Design the fixed axle of a hand truck, 4,000 a year. Both wheels turn freely on it.

The wheels are given: roller hubs for a 20 mm axle, 75 long, with their middles 210 from the truck's middle plane. A 3 mm washer lies at each side of each hub. Inside the inner washer, a welded collar takes the thrust. On the outside, the wheel must be held safely but come off with pliers. The frame's braces are welded to the axle at 137 from the middle.

With an overload and the user's weight, each wheel carries 1,705 N, and kerbs can double that. The truck must pass through 600 mm gangways. Keep the cost down.

The hubs fix the diameter, so the question is bar or tube. At 73 mm outside the braces, 1,705 N gives 124 N m. A solid bar has 159 MPa, and 317 when a kerb doubles it, still under the 345 at which S355 yields in this thickness. A tube of 20 × 2 would have 268 and then bend.

Bright bar to h9 suits the rollers as delivered, so it needs no turning along its length. It is only cut, faced, chamfered by 1 mm to lead the wheels on, and cross-drilled.

The 4 mm holes for split pins are 253.9 from the middle. That leaves 1.5 mm of play beyond hub and washers, so that the pin still goes in when tolerances add up. At 520 long, the bar ends 6 mm beyond the holes' centres and leaves 40 mm a side in the gangway. Both ends are alike, so it can't be fitted the wrong way round. The frame's coat is masked where the rollers run.

CAD program (OpenSCAD, mm):

```openscad
// Axle.

$fn = 96;

AXLE_WASHER_T = 3;
SPLIT_PIN_HOLE = 4;  // ISO 1234
SPLIT_PIN_PLAY = 0.3;
WHEEL_X = 210;
AXLE_D = 20;
AXLE_L = 520;  // bright bar h9, for hubs 20 x 75
AXLE_CHAMFER = 1;
HUB_L = 75;
END_PLAY = 1.5;
SPLIT_PIN_X = WHEEL_X + HUB_L / 2 + AXLE_WASHER_T + END_PLAY + (SPLIT_PIN_HOLE - SPLIT_PIN_PLAY) / 2;

module split_pin_holes() {
    for (z = [-SPLIT_PIN_X, SPLIT_PIN_X])
        translate([0, 0, z])
            rotate([0, 90, 0])
                cylinder(h = 2 * AXLE_D, d = SPLIT_PIN_HOLE, center = true);
}

module axle() {
    difference() {
        hull() {
            cylinder(h = AXLE_L, d = AXLE_D - 2 * AXLE_CHAMFER, center = true);
            cylinder(h = AXLE_L - 2 * AXLE_CHAMFER, d = AXLE_D, center = true);
        }
        split_pin_holes();
    }
}

axle();
```
